Grippers bolt to this rotating flange at the end of a robot arm, and their hoses pass through it. Heights are from the tool face.

- Tool face: ISO 9409-1-50-4-M6 (63 mm outside, 31.5 mm recess, four M6 and a 6 mm dowel hole on a 50 mm circle).
- Lip seals run on it at 9 to 13 mm, on 63 mm, and at 91 to 95 mm, on 35 mm.
- A 50 × 80 × 13 mm crossed-roller bearing sits from 33 to 46 mm. Only its inner ring, up to 62 mm across, may be touched.
- A ring gear above the bearing has a 35 mm bore and six 4.5 mm holes on a 43 mm circle. It drives with 60 N·m at peak and must clamp the inner ring.
- Hose bundle: 25 mm.
- Zero mark: a dimple in the flank, 4 mm up and opposite the dowel hole, lines up with one in the housing around the flange when the axis is at zero.
- Top no higher than 100 mm.
- 3,000 a year.

One turned piece of C45 carries the tool, the bearing, the gear and both seals, so they share an axis. The two seal lands are induction hardened and ground, since a lip wears a groove in soft steel.

At its full 63 mm, the body would touch the bearing's outer ring. A step 57 mm across and 1 mm high meets the inner ring alone. The bearing seat is 12.8 mm long, 0.2 mm less than the ring, so the gear clamps the ring and not the seat's end.

Six M4 threads in that end hold the gear. The torque crosses the faces of the bearing's ring, from 50 to 57 mm across, at a mean radius of 26.8 mm. To carry 60 N·m there by friction each screw needs 60 / (0.0268 × 6 × 0.15) = 2.5 kN, within reach of a class 12.9 screw. Only 1.5 mm of steel stands outside each thread.

Above, a 35 mm stem centres the gear and keeps grease off the hoses. The bore is 29 mm throughout behind the recess, which leaves the stem a 3 mm wall, and 1 mm at its tapered tip.

With only a 0.5 mm chamfer, the stem's end would be 34 mm across at the tip, and could fold or cut the upper seal's lip as it enters. The upper edge of the 63 mm body would be 62 mm across, and could do the same to the lower seal's lip. So the top 2.6 mm of the stem tapers from 35 to 32 mm, and the top 3.5 mm of the body from 63 to 59 mm, both at 30° to the axis. The tapers start at 95.4 and 28.5 mm, each above its seal.

The model, in CadQuery:

```python
"""Tool flange. z = 0 is the tool face; HEAD_SEAT and the J6_BEARING levels count from the wrist's centre, FLANGE_DROP above it."""

import math
import cadquery as cq

FLANGE_DROP = 100
EDGE = 0.5
RAMP_ANGLE = 30  # the seal lands taper at this angle
NIP = 0.2  # a clamped bearing ring stands so far proud of its seat
PITCH = {4: 0.7, 6: 1}
WRIST_BEARING = (50, 80, 13)
WRIST_SEAL = (63, 72, 4)
HEAD_SEAL = (35, 42, 4)
HEAD_SEAT = -58
J6_PILOT_DEPTH = 4
J6_ABUTMENT = (57, 1)
J6_BEARING_TOP = HEAD_SEAT + J6_PILOT_DEPTH
J6_BEARING_LEVEL = J6_BEARING_TOP - WRIST_BEARING[2]

# Levels of the shoulders, from the tool face up
BEARING_SHOULDER = FLANGE_DROP + J6_BEARING_LEVEL
WRIST_LAND_TOP = BEARING_SHOULDER - J6_ABUTMENT[1]
GEAR_SEAT = BEARING_SHOULDER + WRIST_BEARING[2] - NIP
TOP = GEAR_SEAT + 52 + NIP


def seal_taper(d, tip, top):
    """(radius, z) along the top of a seal land, tapered so that it spreads the lip as it enters."""
    return [(d / 2, top - (d - tip) / 2 / math.tan(math.radians(RAMP_ANGLE))), (tip / 2, top)]


def tap_drill(d):
    return round(d - PITCH[d] + 0.01, 1)


def drilled(steps, point=140):
    """What a drilled hole takes away, from its mouth at z = 0 downward; steps are (diameter, depth from the mouth)."""
    points, level = [(0, 0)], 0
    for d, depth in steps:
        points += [(d / 2, -level), (d / 2, -depth)]
        level = depth
    points.append((0, -level - d / 2 / math.tan(math.radians(point / 2))))
    return cq.Workplane("XZ").polyline(points).close().revolve(360, (0, 0, 0), (0, 1, 0)).val()


def tapped(d, depth):
    return drilled([(d, depth), (tap_drill(d), depth + 3 * PITCH[d])])


land, abutment, seat, neck = (d / 2 for d in (WRIST_SEAL[0], J6_ABUTMENT[0], WRIST_BEARING[0], HEAD_SEAL[0]))
spigot, bore = 31.5 / 2, 29 / 2  # ISO 9409-1-50-4-M6

outside = [
    (land - EDGE, 0), (land, EDGE),
    *seal_taper(WRIST_SEAL[0], 59, WRIST_LAND_TOP),
    (abutment, WRIST_LAND_TOP), (abutment, BEARING_SHOULDER - EDGE), (abutment - EDGE, BEARING_SHOULDER),
    (seat, BEARING_SHOULDER), (seat, GEAR_SEAT - EDGE), (seat - EDGE, GEAR_SEAT),
    (neck, GEAR_SEAT),
    *seal_taper(HEAD_SEAL[0], 32, TOP),
]
inside = [
    (spigot + EDGE, 0), (spigot, EDGE), (spigot, 6),
    (bore + EDGE, 6), (bore, 6 + EDGE), (bore, TOP - EDGE), (bore + EDGE, TOP),
]

piece = cq.Workplane("XZ").polyline(outside + inside[::-1]).close().revolve(360, (0, 0, 0), (0, 1, 0))

# Tool face: screws and dowel
tool_face = cq.Plane(origin=(0, 0, 0), xDir=(1, 0, 0), normal=(0, 0, -1))
piece = piece.cut(cq.Workplane(tool_face).polarArray(50 / 2, 45, 360, 4).eachpoint(tapped(6, 10), True))
piece = piece.cut(cq.Workplane(tool_face).pushPoints([(25, 0)]).eachpoint(drilled([(6, 8), (5.8, 9)]), True))

# Gear seat: screws
gear_screw = tapped(4, GEAR_SEAT - 36)
piece = piece.cut(cq.Workplane("XY", origin=(0, 0, GEAR_SEAT)).polarArray(43 / 2, 0, 360, 6).eachpoint(gear_screw, True))

# One of two dimples that stand in line across a joint when its axis is at zero, for mastering
zero_mark = cq.Plane(origin=(-WRIST_SEAL[0] / 2, 0, 4), xDir=(0, 1, 0), normal=(-1, 0, 0))
piece = piece.cut(cq.Workplane(zero_mark).pushPoints([(0, 0)]).eachpoint(drilled([(2.5, 1)], 118), True))

result = piece
```
